- Keeps a bevel gear at its right distance from a ball bearing on a robot's wrist shaft, and carries the gear's thrust to that bearing.
- Datum: the bearing's face. It is a 6002, and its inner ring is about 20.4 mm across there.
- The gear's hub, 44 mm across, begins 12 mm from the datum. This distance sets the mesh.
- Shaft: 15 mm, m5. The spacer is slid on by hand before the gear.
- For the first 5 mm the housing round the shaft has a 26 mm hole, which doesn't turn.
- Thrust up to 0.6 kN, always toward the bearing; 3,000 rpm.
- It runs in gear oil.
- 1,000 a year.

The spacer may press on the bearing's inner ring and on nothing else. That ring is 20.4 mm across, so I make the spacer 20 mm outside. It then also turns freely in the 26 mm hole, with 3 mm all round.

The bore is 15.1 mm, which slides over the m5 shaft by hand. The wall is 2.45 mm, and 0.6 kN on 135 mm² of end face is under 5 MPa. The load is small; what matters is the length.

The 12 mm length places the gear, and any error in it goes straight into the mesh. I turn the ring from C45 bar, which lets both faces be cut square to the bore. Steel also keeps its length between a hard bearing ring and a hard gear hub.

It needs no key or screw, because the gear's hub holds it against the bearing.

The model, in build123d:

```python
"""A6 shaft spacer."""

from math import acos, sin, tan
from build123d import *

O, X, Y, Z = Vector(0, 0, 0), Vector(1, 0, 0), Vector(0, 1, 0), Vector(0, 0, 1)


def frame(at, up):
    """The plane at a point that faces up; its x is X, or Y where it faces along X."""
    return Plane(at, x_dir=Y if abs(up.X) > 0.9 else (X - up * up.X), z_dir=up)


def outline(corners):
    """A sketch through corners (u, v) or (u, v, radius)."""
    points, turns = [Vector(*c[:2]) for c in corners], []
    for k, (p, corner) in enumerate(zip(points, corners)):
        a, b = (points[k - 1] - p).normalized(), (points[(k + 1) % len(points)] - p).normalized()
        if len(corner) < 3:
            turns.append([p])
            continue
        half, r = acos(a.dot(b)) / 2, corner[2]
        turns.append([p + a * (r / tan(half)), p + (a + b).normalized() * (r / sin(half) - r), p + b * (r / tan(half))])
    edges = []
    for turn, following in zip(turns, turns[1:] + turns[:1]):
        if len(turn) == 3:
            edges.append(Edge.make_three_point_arc(*turn))
        if (turn[-1] - following[0]).length > 1e-6:
            edges.append(Edge.make_line(turn[-1], following[0]))
    return Face(Wire(edges))


def round_solid(profile, at=O, up=Z):
    return frame(at, up).location * Solid.revolve(Plane.XZ * outline(profile), 360, Axis.Z)


def turned(profile, at=O, up=Z, mode=Mode.ADD):
    """Revolves a profile of (radius, height) about up."""
    add(round_solid(profile, at, up), mode=mode)


def tube(r0, r1, z0, z1):
    return [(r0, z0), (r1, z0), (r1, z1), (r0, z1)]


def machine(cuts):
    add([solid for cut in cuts.values() for solid in cut.solids()], mode=Mode.SUBTRACT, clean=False)


def lathe_piece(profile, cuts=None, grooves=()):
    with BuildPart() as part:
        turned(profile)
        for r, z, width in grooves:
            turned(tube(r, r + 20, z, z + width), mode=Mode.SUBTRACT)
        if cuts:
            machine(cuts)
    return part.part


SPACERS = {"Shaft spacer": (15.1, 20, 5), "A6 shaft spacer": (15.1, 20, 12), "Tube spacer": (30.1, 35, 3), "A5 tube spacer": (30.1, 36, 7), "Roller post": (8.5, 22, 27)}
name = "A6 shaft spacer"

bore, outside, length = SPACERS[name]

result = lathe_piece(tube(bore / 2, outside / 2, 0, length))
```
